- Lies between a liquid tank and the thin plastic drip tray it stands in, and keeps the tank from sliding and chafing.
- The tank at its widest has these corners (x, y, mm, from the robot's axis): 170, 16; −110, 16; −110, 124; −178, 124; −178, −54; −70, −166; 70, −166; 170, −62. The outer ones are rounded to 22 mm, the inner one (−110, 16) to 7 mm.
- Its foot is 3.6 mm smaller all round, with an 8 mm radius at the bottom edge.
- The tray's floor is flat to about the tank's widest outline.
- Up to 6 mm of height is free.
- Full tank: 18 kg; straps hold it down.
- Spilt dilute peroxide may stand here.
- 120 a year.

EPDM grips both plastics and withstands dilute peroxide, so it suits a place where spills collect. The mat is cut by laser from 5 mm sheet, inside the 6 mm allowed. No tool is needed for the odd outline.

The outline follows the tank's widest line, 7 mm further in. It therefore ends 3.4 mm inside the tank's foot and can't be seen or caught. It still reaches past the flat of the base, which begins about 12 mm in because of the rounded edge, so the whole flat is supported.

The load is small: 18 × 9.81 = 177 N over about 0.046 m² is under 4 kPa. Outer corners are rounded to 15 mm and the inner one to 14 mm.

The model, in CadQuery:

```python
"""Tank mat."""

import cadquery as cq

TANK_PLAN = [(170, 16), (-110, 16), (-110, 124), (-178, 124), (-178, -54), (-70, -166), (70, -166), (170, -62)]
MAT_T = 5
GROW = -7
CORNER = 22
NOOK = 7

# the one inward corner of the mat's outline
nook = cq.selectors.NearestToPointSelector((-110 + GROW, 16 + GROW, MAT_T / 2))
corners = cq.selectors.StringSyntaxSelector("|Z") - nook

result = (
    cq.Workplane("XY")
    .polyline(TANK_PLAN)
    .close()
    .offset2D(GROW, "intersection")
    .extrude(MAT_T)
    .edges(corners)
    .fillet(CORNER + GROW)
    .edges(nook)
    .fillet(NOOK - GROW)
)
```
